- The thumb piece of a drone's power switch, worked from under the belly.
- Datum: the belly's inner face, z up into the craft, origin on the switch's post in its forward position, y forward.
- Switch post: 2 x 2 mm, pointing down to z = -1.1. It travels 2 mm rearward between two detents, and could run 0.3 mm past each.
- Switch body: its underside is at z = 1.5.
- Belly: 1.6 mm thick, with a slot 8.6 mm wide from y = -6 to y = 4.
- A thumb pushes hard, sometimes in gloves. That force mustn't reach the small switch at the ends of travel.
- Grass and dust below; nothing should show or fall through the slot.
- It must not drop out if its grip on the post loosens.
- 100,000 a year.

The slot can do the stopping. I make the part that fills it 7.7 mm long, so in a 10 mm slot it moves 2.3 mm: 0.15 mm past each detent, and still 0.15 mm short of the switch's own ends. At 8 mm it would move exactly 2 mm, which leaves nothing for tolerance: with the part 0.1 mm too long, or the switch 0.1 mm off, it would stop short of a detent.

Above the slot lies a plate of 11 x 16 mm, 1 mm thick, between z = 0.15 and 1.15. It's trapped between belly and switch body with 0.35 mm to spare above, so it can't fall out, and it covers the slot in both positions. At the sides it laps the edge by 1.2 mm.

A 2.1 mm square hole takes the 2 mm post. Down the middle of each wall runs a small pointed crush rib; the tips are 1.92 mm apart, and grip the post. The thumb face stands 0.8 mm proud of the belly, and three cross ribs add 0.5 mm for grip.

It's moulded in ABS, and for that a plain 1.92 mm hole would be too tight: 0.08 mm on 2 mm is 4%, most of it would fall on the ABS, and ABS yields near 2%. Such a hole could split from its corners. Here only the ribs yield, and the corners, rounded by 0.1 mm, stay clear of the post.

The mould parts at the plate, where the gate's mark stays hidden inside. A solid block under the thumb would be 3.55 mm thick against the plate's 1 mm, and would sink. So it has a pocket round the hole, 2.5 mm deep from above, that leaves about 1 mm of wall round the post, at the flanks and under the thumb, and 1.3 mm right under the post.

The part in CadQuery (millimetres):

```python
"""Switch cover. The ribbed slider on the switch's knob, captive between switch and belly; z = 0 is the belly's inner face."""

import cadquery as cq

WALL = 1.6
SWITCH_KNOB = (8, 7.7)  # across and along the belly's slot, which is 10 long and stops it 0.15 past each detent


def slab(width, length, z, draft=0, blend=0):
    """A centred block between two z, its upright edges rounded; with draft it narrows toward the second z."""
    outline = cq.Sketch().rect(width, length).vertices().fillet(blend)
    return cq.Workplane("XY", origin=(0, 0, z[0])).placeSketch(outline).extrude(z[1] - z[0], taper=draft)


x, y = SWITCH_KNOB
side = [(1.05, -1.05), (1.05, -0.1), (0.96, 0), (1.05, 0.1)]  # one wall of the post's hole, with its crush rib
hole = [(u * c - v * s, u * s + v * c) for c, s in ((1, 0), (0, 1), (-1, 0), (0, -1)) for u, v in side]

ribs = (
    cq.Workplane("XY", origin=(0, 0, -WALL - 0.8))
    .pushPoints([(0, y) for y in (-2.2, 0, 2.2)])
    .box(6, 1, 1)
)
pocket = slab(x - 2, y - 2, (1.2, -1.35), 1, 0.5).cut(slab(4.1, 4.1, (-1.4, 1.3), 1, 1))  # pocket round the hole, against sinks
post_hole = (
    cq.Workplane("XY", origin=(0, 0, -1.1))
    .polyline(hole)
    .close()
    .extrude(3)
    .edges(">(1,1,0) or <(1,1,0) or >(1,-1,0) or <(1,-1,0)")
    .fillet(0.1)
)

cover = (
    slab(11, 16, (0.15, 1.15), blend=1.5)
    .union(slab(x, y, (0.2, -WALL - 0.8), 1, 1))
    .union(ribs)
    .cut(pocket)
    .cut(post_hole)
)

result = cover
```
